On the outside of each ankle a toy robot should show what looks like a round mechanical joint. Nothing moves there; this part gives the look.

Requirements:
1. It sits on a flat, round face of black ABS, 21.2 mm across, with a 4.6 mm blind hole in the centre, 3.3 mm deep and flared at its mouth.
2. The same part serves left and right ankles, so the look can't depend on which way up it is.
3. It is a small part that a child can reach: it has to withstand the 90 N pull of EN 71-1 and offer no edge to prise at.
4. It is fitted by hand, without a jig.
5. Two per robot, 400,000 a year.

A fully round shape settles the second and fourth points at once: it fits either ankle at any angle. I make it 20.4 mm across, which leaves 0.4 mm of the boot's face all round, so no rim overhangs for a fingernail.

It is moulded in ABS, the boot's own plastic, so solvent cement welds the two. The flat back offers about 310 mm² of bond, and 90 N over that is only 0.3 MPa. A 4.4 mm stem, 3 mm long and chamfered at its tip, drops into the hole and centres the cap while the cement sets.

The joint look comes from relief alone: a ring 1.9 mm high, a groove that leaves 1 mm of material, and a cone 2 mm high with a dimple. The dimple runs down into the stem and leaves a 1 mm floor, so there is no thick lump at the centre to sink. Everything draws along the axis.

The part in CadQuery (millimetres):

```python
"""Ankle cap."""

import cadquery as cq

ANKLE_CAP = 20.4
STEM, STEM_LONG = 4.4, 3  # centres the cap on the ankle while its cement sets


def disc_cap(d):
    """A ring round a cone with a dimple, on a stem."""
    r = d / 2
    return (
        cq.Workplane("XZ")
        .polyline([
            (0, -STEM_LONG),
            (STEM / 2 - 0.4, -STEM_LONG),
            (STEM / 2, 0.4 - STEM_LONG),
            (STEM / 2, 0),
            (r, 0),
            (r - 0.3, 1.9),
            (0.8 * r, 1.9),
            (0.74 * r, 1),
            (0.58 * r, 1),
            (0.36 * r, 2),
            (1.3, 2),
            (1, 1 - STEM_LONG),
            (0, 1 - STEM_LONG),
        ])
        .close()
        .revolve(360, (0, 0), (0, 1))
    )


result = disc_cap(ANKLE_CAP)
```
